- Cools a 9 W processor on a server card and keeps it below 105 °C in air of 55 °C, moving at 1.5 m/s along X.
- Datum: the processor's centre, on the board's face.
- The processor's lid is 20 x 20, its top at Z 1.7. A 0.5 thermal pad (5 W/mK) lies on it.
- Two push pins, 2.3 in diameter, stand at (11.8, 14.5) and (−11.8, −14.5). The undersides of their heads are at Z 8.6.
- On each pin sits a spring 3.4 in diameter, 7.4 long when free, about 2.1 N/mm. Together they should press with about 10 N.
- Room: X −15.6 (a shield) to X 18.2 (a latch when open); Z up to 14.47.
- Low cost matters; 100,000 a year.

Height is the tight limit: the base starts at Z 2.2, which leaves 12.27 mm. I use 1.5 mm of base and 10.5 mm of fin, ending at 14.2 mm.

Aluminium 6063 is cheap and extrudes well. The profile has four ribs across the airflow, and each is sliced into fins 0.35 mm thick at 1.8 mm pitch. Directly extruded fins of about 0.8 mm would leave 13 across the 28 mm width instead of 16. The 1.8 mm spaces between the ribs come with the profile.

Sixty fins give 72 cm² of face. After 2.3 K in the pad, 48 K remain. Between the fins, at 1.5 m/s, the air itself warms by 24 K, 12 K on average, which leaves 36 K, so the fins need about 35 W/m²K. That is within reach at this air speed, but air that slips round the fins makes it harder; the temperature is still to be tested.

Two ears on opposite corners carry 2.4 mm holes for the pins. Two fins are missing beside each; the outer would foul its spring. The 1.5 mm base leaves the springs 4.9 mm, so they press with 5 N each.

CAD program (CadQuery, mm):

```python
"""Heat sink. Z = 0 is the underside of its base, 2.2 above the board's face."""

import cadquery as cq

SINK_L, SINK_W, SINK_BASE = 28.2, 28, 1.5
FIN_T, FIN_PITCH, FIN_H, FINS = 0.35, 1.8, 10.5, 16
CUT_W, CUT_PITCH, CUTS = 1.8, 7.5, 3
PIN_X, PIN_Y, PIN_HOLE, SINK_EAR_R = 11.8, 14.5, 2.4, 2.3


def sink_outline():
    """Corners of the base with its two ears, anticlockwise."""
    x, y, ear_x, ear_y = SINK_L / 2, SINK_W / 2, PIN_X - SINK_EAR_R, PIN_Y + SINK_EAR_R
    half = [(x, -y), (x, ear_y), (ear_x, ear_y), (ear_x - SINK_EAR_R - (PIN_Y - y), y)]
    return half + [(-x, -y) for x, y in half]


base = (
    cq.Workplane("XY")
    .polyline(sink_outline())
    .close()
    .extrude(SINK_BASE)
    # inner corners where the ears meet the long sides
    .edges("|Z")
    .edges(cq.selectors.BoxSelector((-7, -15, -1), (7, 15, SINK_BASE + 1)))
    .fillet(4)
    # outer corners of the ears
    .edges("|Z and (>Y or <Y)")
    .fillet(2)
    .faces(">Z")
    .workplane(origin=(0, 0, 0))
    .pushPoints([(PIN_X, PIN_Y), (-PIN_X, -PIN_Y)])
    .hole(PIN_HOLE)
)

top = cq.Workplane("XY", origin=(0, 0, SINK_BASE))
fins = top.rarray(1, FIN_PITCH, 1, FINS).rect(SINK_L, FIN_T).extrude(FIN_H)
cuts = top.rarray(CUT_PITCH, 1, CUTS, 1).rect(CUT_W, SINK_W).extrude(FIN_H)
spring_gaps = (  # two fins give way to each spring
    top.pushPoints([(SINK_L / 2, SINK_W / 2), (-SINK_L / 2, -SINK_W / 2)])
    .rect(SINK_L - 2 * CUT_PITCH, 3.5 * FIN_PITCH)
    .extrude(FIN_H)
)

result = base.union(fins.cut(cuts).cut(spring_gaps))
```
